The deck of a lifting robot rests on two parallel steel beams. Two ties join them into a frame, which rises through an opening in the robot's top panel.
- Beams: 60 × 60 mm tube, inner faces 240 apart; the tie is welded between them
- Deck lies on the beams' upper faces (the datum)
- With the frame lowered, the panel's top is 6 below the datum; the frame rises 51, and the tie must still close the opening's end against a rubber lip there
- Cables pass 62 below the datum
- Load: 1.5 kN at mid-span, from the rack's middle bar
- Indoor, painted after welding

The opening settles the depth. Raised by 51, the tie must still reach the panel's top, so it needs at least 57 mm; the cables allow 62. A 60 mm tube fits between, and it stands flush with the beams above and below.

So it is a sawn length of 60 × 40 × 2 mm S235 tube, cut square at 240. There are no holes to drill.

Strength asks little. 1500 N in the middle of 240 mm gives 90 N m, and the section's 6,100 mm³ turns that into 15 MPa. The closed tube also resists twisting, which keeps the two beams in one plane. Its width of 40 and wall of 2 are a stock size.

CAD program (CadQuery, mm):

```python
"""Lift tie. It runs along z with its middle on the origin; y is up, and the beams' upper faces lie at y = 30."""

import cadquery as cq

LIFT_X = 150
BEAM = 60
TIE, TIE_WALL = 40, 2  # the ties are as deep as the beams, so that the raised frame still shuts the panel's opening


def tube_section(width, height, wall):
    """Cold-formed hollow section, EN 10219."""
    outer = cq.Sketch().rect(width, height).vertices().fillet(2 * wall).reset()
    inner = cq.Sketch().rect(width - 2 * wall, height - 2 * wall).vertices().fillet(wall).reset()
    return outer.face(inner, mode="s")


width = TIE
height = BEAM
wall = TIE_WALL
length = 2 * LIFT_X - BEAM

result = cq.Workplane("XY").placeSketch(tube_section(width, height, wall)).extrude(length / 2, both=True)
```
